This tray holds 47 mm air filters (ring 0.41 thick, 40 inside) while a robot lowers it over a microbalance. Thirty a year. It must conduct. Fit as many filters as possible.

Origin: middle of the 508 × 344 opening beneath. At each filter, centred, there rise:
- a draft ring, 54 inside and 60 outside, ending 1 mm below the tray; it needs a closed surface above and must fit the opening
- a pan with four 3 mm arms on the diagonals, 22 long, up to 7.5 above the tray's underside
- four 6 mm pins on a 55 square, up to 9 above it

The tray slides in from the front between flanks 530.8 apart. Two 5 mm stop pins stand at (±261.5, 147.5); put in backwards, it must stand out clearly. A switch at y = 173.5 looks for its rear edge from 0.5 mm. A flat lid has 7.1 mm pins at (±256, −82.5). Forceps must reach the ring.

The guard pins' 55 mm square sets the pitch, as neighbours then share holes. With the 60 mm ring inside the opening, centres may lie ±224 and ±142 mm out: nine columns and six rows, 54 pockets.

I mill the tray from 10 mm precision plate of 6061, 530 × 346 mm, so the pins end 1 mm under the lid. Nickel plating keeps it conductive.

Each pocket opens 43 mm wide, with a ledge 5 mm up and a 47.5 mm seat below a 60° cone that centres the filter. Four 8 mm notches pass the pan's arms with 2.3 mm a side at their 7.5 mm mouths, and the forceps. They end 26.5 mm from the centre, inside the ring's 27. The pins get 9 mm holes.

Only the rear corners are notched, 8 × 28 mm, for the stops. Reversed, the tray stands 28 mm out. One lid pin has a 7.4 mm hole, the other a slot, so their spacing needn't be exact.

The model, in CadQuery:

```python
"""Tray."""

from math import radians, tan
import cadquery as cq

SIDES = (-1, 1)
POCKET_PITCH, COLUMNS, ROWS = 55, 9, 6
TRAY_L = 530
TRAY_W = 346
TRAY_T = 10
TRAY_NOTCH, NOTCH_R = (8, 28), 3.5
LID_PIN_AT = (256, -82.5)
LID_PIN_HOLE = 7.4
LID_PIN_SLOT = 3
POCKET_D, POCKET_OPEN, POCKET_LEDGE, POCKET_WALL, POCKET_CONE = 47.5, 43, 5, 0.8, 60
FORCEPS_D, FORCEPS_R, FORCEPS_ANGLE = 8, 22.5, 45  # four notches through each ledge pass the forceps and the pan's arms
POCKETS = [((i - (COLUMNS - 1) / 2) * POCKET_PITCH, (j - (ROWS - 1) / 2) * POCKET_PITCH) for i in range(COLUMNS) for j in range(ROWS)]
GUARD_HOLE, GUARD_HOLES = 9, [((i - COLUMNS / 2) * POCKET_PITCH, (j - ROWS / 2) * POCKET_PITCH) for i in range(COLUMNS + 1) for j in range(ROWS + 1)]
CONE_H = TRAY_T - POCKET_LEDGE - POCKET_WALL
LID_PINS = [(s * LID_PIN_AT[0], LID_PIN_AT[1]) for s in SIDES]


def pocket_void():
    """One pocket, from the tray's underside: opening, ledge, centring cone and notches."""
    profile = [
        (0, 0),
        (POCKET_OPEN / 2, 0),
        (POCKET_OPEN / 2, POCKET_LEDGE),
        (POCKET_D / 2, POCKET_LEDGE),
        (POCKET_D / 2, POCKET_LEDGE + POCKET_WALL),
        (POCKET_D / 2 + CONE_H * tan(radians(POCKET_CONE / 2)), TRAY_T),
        (0, TRAY_T),
    ]
    notches = (
        cq.Workplane("XY")
        .polarArray(FORCEPS_R, FORCEPS_ANGLE, 360, 4)
        .circle(FORCEPS_D / 2)
        .extrude(TRAY_T)
    )
    return cq.Workplane("XZ").polyline(profile).close().revolve(360, (0, 0), (0, 1)).union(notches)


def make_tray():
    pocket = pocket_void().val()
    x, y = TRAY_L / 2, TRAY_W / 2
    notch_x, notch_y = x - TRAY_NOTCH[0], y - TRAY_NOTCH[1]
    outline = [
        (-x, -y),
        (x, -y),
        (x, notch_y),
        (notch_x, notch_y),
        (notch_x, y),
        (-notch_x, y),
        (-notch_x, notch_y),
        (-x, notch_y),
    ]
    return (
        cq.Workplane("XY")
        .polyline(outline)
        .close()
        .extrude(TRAY_T)
        .edges("|Z")
        .filter(lambda e: e.Center().y < 0 or abs(e.Center().x) < TRAY_L / 2 - 1)
        .fillet(NOTCH_R)
        .pushPoints([LID_PINS[0]])
        .circle(LID_PIN_HOLE / 2)
        .cutThruAll()
        .pushPoints([LID_PINS[1]])
        .slot2D(LID_PIN_SLOT + LID_PIN_HOLE, LID_PIN_HOLE)
        .cutThruAll()
        .pushPoints(GUARD_HOLES)
        .circle(GUARD_HOLE / 2)
        .cutThruAll()
        .pushPoints(POCKETS)
        .cutEach(lambda loc: pocket.moved(loc))
    )


result = make_tray()
```
